Behind a 1,800 mm wide cooking worktop stands a splash wall that also holds a tap and a display. Take the middle of the worktop's rear border as the datum.

The wall rises from the border to the underside of a cap at 529.4 mm, and is welded to both. Its face is 49 mm in front of a flat rear cover, whose M4 screws sit 888 mm either side, 40 and 460 mm up, in tab weld nuts on the inside of the wall's lips; three more hold it to the cap. The tap's G1/2 shank passes at 558 mm right and 349 mm up; a separate stiffener takes its load. The display sits at 727 mm right and 350 mm up. Its body is 82 × 48 mm, with M4 studs on 100 × 60 mm. Hot oil and steam hit the face, which is wiped daily. Yearly need: 300.

A face that is wiped every day should have no seams, so front, ends and rear lips are one sheet of 304. The tap's load goes elsewhere, and 0.8 mm is enough once the ends are folded and the long edges are welded to border and cap, which hold the middle of the face.

Each end turns back 49 mm to the cover's plane and then inward by a 20 mm lip. The lips stiffen the free edges and give the cover's screws a seat, through 5 mm holes. All four folds run upright, so the blank can be folded end by end.

The tap hole is 21.5 mm for a 21 mm shank. The display's window is 86 × 52 mm, 2 mm clear all round its body, with R4 corners and four 5 mm stud holes. The cut edges are brushed to a 0.2 mm break, because hands meet them before the cap and cover go on.

The model, in build123d:

```python
"""Backsplash: x from the worktop's middle, y back from its front edge, z up from the floor; the rear border lies at z = 820."""

from math import radians, sin, tan
from build123d import *

WIDTH = 1800
DEPTH = 850
TOP_Z = 820
SPLASH_Y, SPLASH_TOP, SPLASH_LIP = 800, 1350, 20
PANEL_T = 0.8
BEND_R = 1.0
SKIN_T = 0.6
EDGE_BREAK = 0.2  # brushed off the cut edges of large sheet that a hand meets
COVER_Y = DEPTH - 1
COVER_SCREWS = [(x, z) for x in (-888, 888) for z in (860, 1280)] + [(x, SPLASH_TOP - 12) for x in (-500, 0, 500)]
SCREW_HOLE = 5
FAUCET_X = 558
FAUCET_Z = 1169
FAUCET_HOLE = 21.5
WINDOW_X = 727
WINDOW_Z = 1170
WINDOW_STUDS = (100, 60)


def edges_through(points, closed):
    """Lines through (x, y) or (x, y, size): a positive size rounds the corner, a negative one chamfers it."""
    spots, count, ends = [Vector(*p[:2]) for p in points], len(points), []
    for i, point in enumerate(points):
        size = point[2] if len(point) > 2 else 0
        if not size:
            ends.append((spots[i], None, spots[i]))
            continue
        back, on = (spots[i - 1] - spots[i]).normalized(), (spots[(i + 1) % count] - spots[i]).normalized()
        half = radians(back.get_angle(on)) / 2
        reach = size / tan(half) if size > 0 else -size
        crown = spots[i] + (back + on).normalized() * (size / sin(half) - size) if size > 0 else None
        ends.append((spots[i] + back * reach, crown, spots[i] + on * reach))
    edges = []
    for i, (start, crown, end) in enumerate(ends):
        if (end - start).length > 1e-6:
            edges.append(Edge.make_line(start, end) if crown is None else Edge.make_three_point_arc(start, crown, end))
        following = ends[(i + 1) % count][0]
        if (closed or i < count - 1) and (following - end).length > 1e-6:
            edges.append(Edge.make_line(end, following))
    return edges


def outline(points, plane=Plane.XY):
    """A face within the corners given, which looks along the plane's normal."""
    area = sum(a[0] * b[1] - b[0] * a[1] for a, b in zip(points, [*points[1:], points[0]]))
    return plane * Face(Wire(edges_through(points if area > 0 else points[::-1], True)))


def beside(points, gap):
    """The line that runs at a gap to the left of the one given."""
    spots = [Vector(*p[:2]) for p in points]
    lefts = [Vector(a.Y - b.Y, b.X - a.X).normalized() for a, b in zip(spots, spots[1:])]
    moved = [p + (a + b) * (gap / (1 + a.dot(b))) for p, a, b in zip(spots, [lefts[0], *lefts], [*lefts, lefts[-1]])]
    return [(p.X, p.Y) for p in moved]


def sheet_sides(points, thickness, radius):
    """Both faces of a folded sheet, with the metal to the left of the line; a third number is that fold's own inner radius."""
    near, far = [p[:2] for p in points], beside(points, thickness)
    for i in range(1, len(points) - 1):
        a, b, c = (Vector(*p[:2]) for p in points[i - 1:i + 2])
        inner, left = points[i][2] if len(points[i]) > 2 else radius, (b - a).cross(c - b).Z > 0
        near[i], far[i] = (*near[i], inner + thickness * left), (*far[i], inner + thickness * (not left))
    return near, far


def folded(points, thickness, radius, plane=Plane.XY):
    """The section of a folded sheet."""
    near, far = sheet_sides(points, thickness, radius)
    return outline(near + far[::-1], plane)


def break_edges(sheet, size):
    """Chamfers the cut edges on both skins of the sheet being built; round holes lie under the tap, the display and the rear cover, and are left."""
    if not size:
        return
    owners, skins, cut = {}, list(sheet.faces().sort_by(SortBy.AREA)[-2:]), []
    for face in sheet.faces():
        for edge in face.edges():
            owners.setdefault(edge, []).append(face)
    for face in skins:
        for edge in face.edges():
            other = next((f for f in owners[edge] if f != face), face)
            if face.normal_at(edge @ 0.5).dot(other.normal_at(edge @ 0.5)) < 0.9:
                cut.append(edge)
            elif other not in skins:
                skins.append(other)
    chamfer([edge for edge in cut if not edge.is_closed], size)


def facing(point, way):
    """A place whose z points along way."""
    return Location(Plane(origin=point, z_dir=way))


edge = EDGE_BREAK

w = WIDTH / 2
plan = [(SPLASH_LIP - w, COVER_Y), (-w, COVER_Y), (-w, SPLASH_Y), (w, SPLASH_Y), (w, COVER_Y), (w - SPLASH_LIP, COVER_Y)]
with BuildPart() as splash:
    extrude(folded(plan, PANEL_T, BEND_R, Plane.XY.offset(TOP_Z)), SPLASH_TOP - TOP_Z - SKIN_T)
    with BuildSketch(Plane.XZ.offset(-SPLASH_Y)):
        with Locations((FAUCET_X, FAUCET_Z)):
            Circle(FAUCET_HOLE / 2)
        with Locations((WINDOW_X, WINDOW_Z)):
            RectangleRounded(86, 52, 4)
            with GridLocations(*WINDOW_STUDS, 2, 2):
                Circle(2.5)
    extrude(amount=2, both=True, mode=Mode.SUBTRACT)
    with Locations(*[facing((x, COVER_Y, z), (0, 1, 0)) for x, z in COVER_SCREWS]):
        Hole(SCREW_HOLE / 2, 2)
    break_edges(splash, edge)

result = splash.part
```
